A motor's run capacitor hangs outside a plastic switch box on a vacuum pump, lying level along the wall. Design what holds it. The capacitor is 55 mm across and 96 mm long, weighs 220 g, and has an M8 stud 10 mm long on one end and its leads on the other. The wall is flat, 50 mm high and 2.5 mm thick; it has two M4 holes 52 mm apart on a level line 22 mm above its lower edge, with screw heads 3.1 mm high on the outside. Nothing may stand out more than 68 mm from the wall. The pump vibrates all day in a workshop, and 3,000 are built a year.

The stud is the capacitor's only fixing, so the bracket is an L: a foot along the wall under the capacitor, and an upright at its end for the stud. It is S355 sheet, 3 mm thick and 34 mm wide, laser cut, bent once and painted.

The stud hole, 8.5 mm, sits 34.5 mm from the wall. The capacitor then clears the foot by 4 mm and the M4 heads by 0.9 mm, and ends 62 mm out. The foot's holes lie 16 and 68 mm from the upright, so both screws sit under the capacitor and spread its pull over the thin wall.

Strength is no issue: 2.2 N acting 48 mm from the upright twists it with 0.1 N m, about 1 MPa in a 34 x 3 mm section. The 10 mm stud leaves 7 mm behind the sheet for a washer and a thin nut.

The model, in OpenSCAD:

```openscad
// Run bracket, drawn lying on its foot: the wall is at z = 0, x runs along it from the upright, and y points up.
// The stud hole lies cap_drop below the line of the foot's holes.

$fn = 96;

bracket_t = 3;
bracket_w = 34;
bracket_holes = [[16, 0], [68, 0]];
cap_reach = 34.5;
cap_drop = 2;
eps = 0.01;

function arc(c, r, a0, a1, n = 24) =
    [for (i = [0 : n]) let (a = a0 + (a1 - a0) * i / n) c + r * [cos(a), sin(a)]];

// Sheet bent into an L, with an inner radius of one thickness.
module strip(length, height, t, width) {
    bend = [t, 2 * t];
    rotate([90, 0, 0])
        linear_extrude(width, center = true)
            polygon(concat(
                [[-t, height]],
                arc(bend, 2 * t, 180, 270),
                [[length, 0], [length, t]],
                arc(bend, t, 270, 180),
                [[0, height]]
            ));
}

module bracket() {
    difference() {
        strip(bracket_holes[1][0] + 8, cap_reach + 12, bracket_t, bracket_w);

        translate([-bracket_t - eps, -cap_drop, cap_reach])
            rotate([0, 90, 0])
                cylinder(d = 8.5, h = bracket_t + 2 * eps);

        for (p = bracket_holes)
            translate([p[0], p[1], -eps])
                cylinder(d = 4.5, h = bracket_t + 2 * eps);
    }
}

bracket();
```
